Design the link between the shoulder pitch joint (J2) and the next roll joint (J3) of a robot arm. The datum is the point where the two axes cross.
- J2's output face lies 26.5 mm to one side of J3's axis and faces away from it. It is 70 mm across, with eight M4 threads and one 3 mm dowel on a 38 mm circle, the dowel midway between two threads.
- The shoulder's barrel, 41 mm in radius about J2, ends 15.6 mm from J3's axis on that same side. The link swings 130° each way past it.
- J3's drive is a 60 mm cylinder, about 78 mm long, pushed in from the far end. Its turning seam lies 152 mm from J2, and about 69 mm of the drive lies behind it. It has eight radial M2.5 threads 6 mm behind the seam and two 3 mm key pins along its rim.
- A 3.5 mm wire bundle comes out along J2 and runs to J3's rear.
- A separate cover sits 36 mm from J3's axis, on three M2 screws at 28 mm radius.
- A lip seal closes the 0.4 mm gap at each turning seam. J2's sits in the barrel and wipes the link's face about 37 mm from J2's axis. J3's sits in the link, in a rebate 66 mm across with its floor 1.6 mm behind the seam.
- Peak torque: 107 N m about J2, 56 N m about J3. IP54. 1,000 a year.

The link has to pass beside the shoulder's barrel and still end on J3's axis. It starts as a disc on J2's output, runs down as a flat neck outside the barrel, and then swells into a 70 mm collar round the drive.

It is hollow for the wires, and no cutter reaches the inside of the neck. I cast it in A356 in a metal die with a sand core and machine the seats. Walls are 3 mm, and about 4.5 mm in the neck, which is roughly 26 × 60 mm. With a section modulus of about 5.5 cm³, 107 N m gives about 20 MPa.

The casting is solid out to 45 mm from J2's axis, except for J2's seat, the cover's recess, the screw well, the wire hole and a 14 mm wire channel. The M4 heads bear on a 4 mm web in a 47 mm well, which the cover closes. The collar has a shoulder that stops the drive, two keyways for its pins, eight countersunk holes and a rebate for the seal, which leaves 2 mm of wall at the rim. A groove 1 mm deep lets a band hide the screws.

The part in FreeCAD (millimetres):

```python
"""Upper arm: its disc is screwed to J2's output, and its collar holds J3's drive.
The axes cross at the origin: J2 lies along X, and the link runs down J3, toward -Z."""

import FreeCAD as App
import Part
from FreeCAD import Vector
import math

POSE = (6, 48, 0, 103.5, 1.5, 28.5, 26)  # J1 to J7, from upright
SEAMS = (138, 16, 152, 16, 128, 13.5, 115.5)  # along each axis: from the foot, the middle plane or the pitch axis before
WALL = 3  # of the castings
SEAM_GAP = 0.4
GROOVE = 1
RIM_GAP = 60
SEAM_REBATE = 3
SEAM_ROOM = 1.6
RELIEF = 1.4  # in a turning shell, round the fixed cover and its screw heads
SLIP = 0.03
NIP = 0.12  # the gap that is left behind cover and clamp disc when they touch the roller bearing's rings; the case screws then spring the cover's rim down onto the housing
LEAD_IN = 0.3
PITCH = {2: 0.4, 2.5: 0.45, 3: 0.5, 4: 0.7, 5: 0.8, 6: 1}
CLEAR = {2: 2.2, 2.5: 2.7, 3: 3.2, 4: 4.3, 5: 5.3, 6: 6.6}
SUNK = 2.24  # ISO 10642: head to thread
SUNK_BELOW = 0.2
DOWEL = 3
KEY_ANGLES, KEY_LENGTH, KEY_SUNK = (15, 212), 8, 0.5  # pins key each module to its shell and each roll output to its collar, in one position only

Y, Z = Vector(0, 1, 0), Vector(0, 0, 1)


class LARGE:
    """One size of joint module. Its axis is Z, the shells' seam is at 0, and the output faces up."""
    shell, d, count = 82, 70, 8
    flange_foot, face = 3.5, 10.5
    link_m, link_pcd = 4, 38
    r = d / 2


class MEDIUM:
    """One size of joint module. Its axis is Z, the shells' seam is at 0, and the output faces up."""
    shell, d, row, band = 70, 60, 6, 7
    rim_m, m, count = 2.5, 2.5, 8
    flange_foot = 3
    r = d / 2
    band_end = row + band / 2
    cover_top = flange_foot - 0.5 - m
    roller_top = cover_top - 2
    cover_foot = roller_top - 1
    housing_top = cover_foot - NIP


class UPPER_ARM:
    """A casting between a pitch joint and a roll joint. Its drum lies about X and opens toward +X; its collar is at the foot of Z.
    front, back and side give the neck's outlines: where each leaves the collar's circle, and the (z, value) that it runs to."""
    pitch, roll = 2, 3
    drum, collar = LARGE, MEDIUM
    r, R = drum.shell / 2, collar.shell / 2
    length, depth, dome, edge, blend = SEAMS[2], 46, 6, (13, 13), 20
    lip = seam = -SEAMS[pitch - 1]
    mouth = lip + 6
    foot = collar.band_end - length
    front = [(-88, R), (-44, -18)]
    back = [(-100, -R), (-12, -depth)]
    side = [(-91, R), (-52, 30), (0, 38)]
    cap, seat, web, well = (33, -38, 34, 0.12), 36, 4, 47
    cap_r, cap_angles, turn, hub, stout = 28, (0, 120, -120), -45, 45, 1.5
    clock = POSE[roll - 1] + turn  # of the module in its collar
    dowel_turn = -(POSE[pitch - 1] % (360 / drum.count))  # of the output screws' circle
    lead = 4


CAP_M = 2
CABLE_HOLE = 14
CABLE_CHANNEL = 14
CLIP_ASIDE = 2.8
CLIP_BEYOND = 5


def pos(x, y, z):
    return App.Placement(Vector(x, y, z), App.Rotation())


def rot(axis, angle):
    return App.Placement(Vector(0, 0, 0), App.Rotation(axis, angle))


def put(place, shape):
    return shape.transformed(place.toMatrix())


def broken(outline):
    """An outline of (r, z) or (r, z, chamfer) corners, with its chamfers drawn out."""
    points = []
    for before, corner, after in zip([outline[-1], *outline], outline, [*outline[1:], outline[0]]):
        if len(corner) == 2:
            points.append(corner)
        else:
            points += [tuple(c + (o - c) * corner[2] / math.dist(corner[:2], other[:2]) for c, o in zip(corner[:2], other)) for other in (before, after)]
    return points


def half_section(outline):
    points = [Vector(r, 0, z) for r, z in broken(outline)]
    return Part.Face(Part.makePolygon(points + points[:1]))


def turned(outline):
    return half_section(outline).revolve(Vector(0, 0, 0), Z, 360)


def spaced(count, start=0.0):
    return [(k + start) * 360 / count for k in range(count)]


def on_circle(d, angles, z=0):
    """Places on a bolt circle, their Z pointing out of the face."""
    return [rot(Z, a) * pos(d / 2, 0, z) for a in angles]


def on_rim(r, angles, z):
    return [rot(Z, a) * pos(r, 0, z) * rot(Y, 90) for a in angles]


def rim_angles(j):
    """They leave a gap of RIM_GAP degrees, as the drive's threads do."""
    return [RIM_GAP / 2 + k * (360 - RIM_GAP) / (j.count - 1) for k in range(j.count)]


def rim_places(j, side):
    """Heads of the radial screws under a band: side -1 holds the module, side 1 its output."""
    return on_rim(j.shell / 2 - GROOVE - SUNK_BELOW, rim_angles(j), side * j.row)


def drilled(places, d, depth):
    return [put(place, Part.makeCylinder(d / 2, depth, Vector(0, 0, -depth))) for place in places]


def tapped(places, m, depth):
    """Blind threads, with the tap drill two pitches deeper."""
    return drilled(places, m, depth) + drilled(places, m - PITCH[m], depth + 2 * PITCH[m])


def key_places(j):
    """The keys lie along the module's outside, two thirds of them in its bearing housing."""
    return on_circle(j.d - 2 * KEY_SUNK, KEY_ANGLES, j.housing_top)


def keyways(at, j):
    return drilled([at * place for place in key_places(j)], DOWEL + SLIP, KEY_LENGTH + 0.5)


def sunk_hole(m, depth, above=0):
    """A countersunk clearance hole below its screw's head."""
    head, hole = SUNK * m / 2, CLEAR[m] / 2
    return turned([(0, above), (head + above, above), (hole, hole - head), (hole, -depth), (0, -depth)])


def eased(keys, z):
    """A side line through keys (z, value), joined by S-curves."""
    return keys[0][1] + sum((q - p) * (1 - math.cos(math.pi * min(max((z - a) / (b - a), 0), 1))) / 2 for (a, p), (b, q) in zip(keys, keys[1:]))


def off_barrel(s, x, y, z):
    """A drum about X with a domed end and a rounded edge."""
    rho, edge = math.hypot(y, z), eased([(-s.r, s.edge[1]), (s.r / 2, s.edge[0])], z)
    a, b = rho - s.r + edge, s.dome * (rho / s.r) ** 2 - s.depth + edge - x
    return math.hypot(max(a, 0), max(b, 0)) + min(max(a, b), 0) - edge


def off_neck(s, x, y, z):
    """Ellipses along Z between the front, back and side lines."""
    front, back, top = eased(s.front, z), eased(s.back, z), s.back[-1][0]
    return math.hypot((2 * x - front - back) / (front - back), y / eased(s.side, z), max(z - top, 0) / (0.8 * s.r - top)) - 1


def slope(off, s, p, step=0.02):
    """How far p lies outside a surface, and that surface's normal."""
    here = off(s, *p)
    rise = [(off(s, *(v + step * (i == k) for i, v in enumerate(p))) - here) / step for k in range(3)]
    steep = math.hypot(*rise) + 1e-9
    return here / steep, [v / steep for v in rise]


def off_skin(s, *p):
    """Barrel and neck, with a rolling fillet between them that runs out at the barrel's lip."""
    (a, na), (b, nb) = slope(off_barrel, s, p), slope(off_neck, s, p)
    reach = s.blend * math.tanh(max(s.lip - p[0], 0) / s.blend) * (1 - max(sum(u * v for u, v in zip(na, nb)), 0)) + 1e-6
    return min(a, b) - max(reach - abs(a - b), 0) ** 2 / 4 / reach


def side_line(s, way, start, step=0.1):
    """The front (way = 1) or back outline in the middle plane, from the collar (0) to the mouth (1)."""
    points = [Vector(way * s.R, 0, start)]
    while points[-1].x < s.mouth or points[-1].z < -s.r - 1:
        off, n = slope(off_skin, s, tuple(points[-1]))
        points.append(points[-1] - Vector(n[0], 0, n[2]) * off + Vector(-n[2], 0, n[0]) * (way * step))
    points[-1] = Vector(s.mouth, 0, -way * s.r)
    return lambda t: points[round(t * (len(points) - 1))]


def sections(s, count=34, around=20):
    """Half rows of points that fan from the round collar to the barrel's round mouth."""
    def reach(centre, way):
        far = next(k for k in range(4, 99) if off_skin(s, *(centre + way * k)) > 0)
        for k in range(1, 12):
            far += (-1 if off_skin(s, *(centre + way * far)) > 0 else 1) / 2 ** k
        return far

    start = min(s.front[0][0], s.back[0][0], s.side[0][0])
    plain = round((start - s.foot) / 7)
    front, back = side_line(s, 1, start), side_line(s, -1, start)
    chords = [(Vector(s.R, 0, z), Vector(-s.R, 0, z)) for z in (s.foot + (start - s.foot) * k / plain for k in range(plain))]
    chords += [(front(0.2 * t + 0.8 * (1 - (1 - t) ** s.lead)), back(t)) for t in (k / count for k in range(count + 1))]
    rows = []
    for a, b in chords:
        centre = (a + b) / 2
        across = Vector(0, reach(centre, Vector(0, 1, 0)), 0)
        ways = [((a - centre) * math.cos(t) + across * math.sin(t)).normalize() for t in (math.pi * k / around for k in range(around + 1))]
        rows.append([centre + way * reach(centre, way) for way in ways])
    return rows


def closed_spline(points):
    curve = Part.BSplineCurve()
    curve.interpolate(Points=points, PeriodicFlag=True, Parameters=[float(k) for k in range(len(points) + 1)])
    return Part.Wire([curve.toShape()])


def sculpted(s, wall=0.0, stout=0.0):
    """A link's outer body as one loft; with a wall, the room inside it, which stout narrows along the neck."""
    rows = sections(s)
    last = len(rows) - 1

    def normal(i, p):
        if i == 0:
            return Vector(p.x, p.y, 0).normalize()
        if i == last:
            return Vector(0, p.y, p.z).normalize()
        return Vector(*slope(off_skin, s, tuple(p))[1]).normalize()

    rows = [[p - normal(i, p) * wall for p in row] for i, row in enumerate(rows)]
    if stout:
        swell = [(s.front[0][0] + 10, 0), (s.front[1][0] - 15, stout)]
        rows = [[p - (p - (row[0] + row[-1]) / 2).normalize() * eased(swell, p.z) for p in row] for row in rows]
    for pull in (0.5, -0.5) * 2:  # fairing, which keeps the size
        rows[1:-1] = [[q + ((p + r) / 2 - q) * pull for p, q, r in zip(*three)] for three in zip(rows, rows[1:], rows[2:])]
    wires = []
    for row in rows:
        loop = row + [Vector(p.x, -p.y, p.z) for p in row[-2:0:-1]]
        loop = loop[-7:] + loop[:-7]  # the surface closes away from the parting line
        wires.append(closed_spline(loop))
    return Part.makeLoft(wires, True, False, False, 8)


def drum_at(s):
    """The pitch module's frame in a link."""
    return pos(s.seam, 0, 0) * rot(Y, -90)


def collar_at(s):
    """The roll module's frame in a link."""
    return pos(0, 0, -s.length) * rot(Y, 180)


def output_at(s):
    """The frame of the output that carries a link."""
    return drum_at(s) * rot(Z, s.dowel_turn)


def held_at(s):
    """The frame of the module that a link houses."""
    return collar_at(s) * rot(Z, s.clock)


def socket_outlines(j, end=-SEAM_GAP):
    """The collar that holds a module: its outside with the band's groove, its thickening inside the shell, and its bore.
    The shoulder lies where the rim of the drive's bearing cover stands once it is screwed down."""
    out, groove, inner = j.shell / 2, j.shell / 2 - GROOVE, -j.band_end - 2
    outside = [(0, end), (out, end, LEAD_IN), (out, j.band - j.band_end), (groove, j.band - j.band_end), (groove, inner), (0, inner)]
    filler = [(0, 0), (out - 2, 0), (out - 2, inner - 4), (j.r - 1, inner), (0, inner)]
    rebate, floor = j.r + SEAM_REBATE, end + SEAM_GAP - SEAM_ROOM
    bore = [(0, end), (rebate, end), (rebate, floor), (j.r + 1.1, floor), (j.r + 1.1, j.housing_top), (j.r, j.housing_top), (j.r, inner - 4), (0, inner - 4)]
    return outside, filler, bore


def cap_at(s):
    """The cap's seat in an offset link: Z points outward, X away from the neck."""
    return pos(-s.seat, 0, 0) * rot(Y, -90)


def egg(s, z=0.0):
    """The cap's outline, narrower toward the neck."""
    far, near, half, taper = s.cap
    turns = [math.radians(a) for a in spaced(24, 0.5)]
    return closed_spline([Vector((far + near) / 2 + (far - near) / 2 * math.cos(t), half * (1 + taper * math.cos(t)) * math.sin(t), z) for t in turns])


def egg_prism(s, foot=0.0, top=15):
    return Part.makeLoft([egg(s, foot), egg(s, top)], True, True)


def link_room(s):
    """The hollow of neck and barrel, and the cable channel that leads there from the well."""
    j = s.drum
    hub = Part.makeCylinder(s.hub, s.depth + 10, Vector(0, 0, -10))
    hub = hub.cut(Part.makeBox(s.r, CABLE_CHANNEL, 20, Vector(-s.hub - 5, -CABLE_CHANNEL / 2, j.face + s.web)))
    room = sculpted(s, WALL, s.stout).cut([put(drum_at(s), hub), put(collar_at(s), turned(socket_outlines(s.collar)[1]))])
    return max(room.Solids, key=lambda solid: solid.Volume)


def clip_at(s):
    """The cable clip's screw, on the channel's floor."""
    return drum_at(s) * pos(-s.well / 2 - CLIP_BEYOND, -CLIP_ASIDE, s.drum.face + s.web)


s = UPPER_ARM

j, skin, room = s.drum, sculpted(s), link_room(s)
outside, _, bore = socket_outlines(s.collar)
floor = j.face + s.web
seat = [(0, -7), (s.r + 1, -7), (s.r + 1, 0), (j.r + RELIEF, 0), (j.r + RELIEF, j.flange_foot), (j.r, j.flange_foot, LEAD_IN), (j.r, j.face),
        (CABLE_HOLE / 2, j.face), (CABLE_HOLE / 2, floor, 1), (s.well / 2, floor), (s.well / 2, 40), (0, 40)]

link = skin.fuse(put(collar_at(s), turned(outside))).removeSplitter()
link = link.cut([put(collar_at(s), turned(bore)), put(drum_at(s), turned(seat))])
link = link.cut(put(cap_at(s), egg_prism(s)))
link = link.cut(room).removeSplitter()
link = link.cut([put(held_at(s) * place, sunk_hole(s.collar.rim_m, 6, SUNK_BELOW + 0.1)) for place in rim_places(s.collar, -1)])
link = link.cut(keyways(held_at(s), s.collar))
link = link.cut(drilled([output_at(s) * p for p in on_circle(j.link_pcd, spaced(j.count, 0.5), floor)], CLEAR[j.link_m], s.web))
link = link.cut(drilled([output_at(s) * p for p in on_circle(j.link_pcd, [0], floor)], DOWEL + SLIP, s.web))
link = link.cut(drilled([clip_at(s)], 2, s.web))
link = link.cut(tapped([cap_at(s) * p for p in on_circle(2 * s.cap_r, s.cap_angles)], CAP_M, 5))

result = link.removeSplitter()
Part.show(result)
```
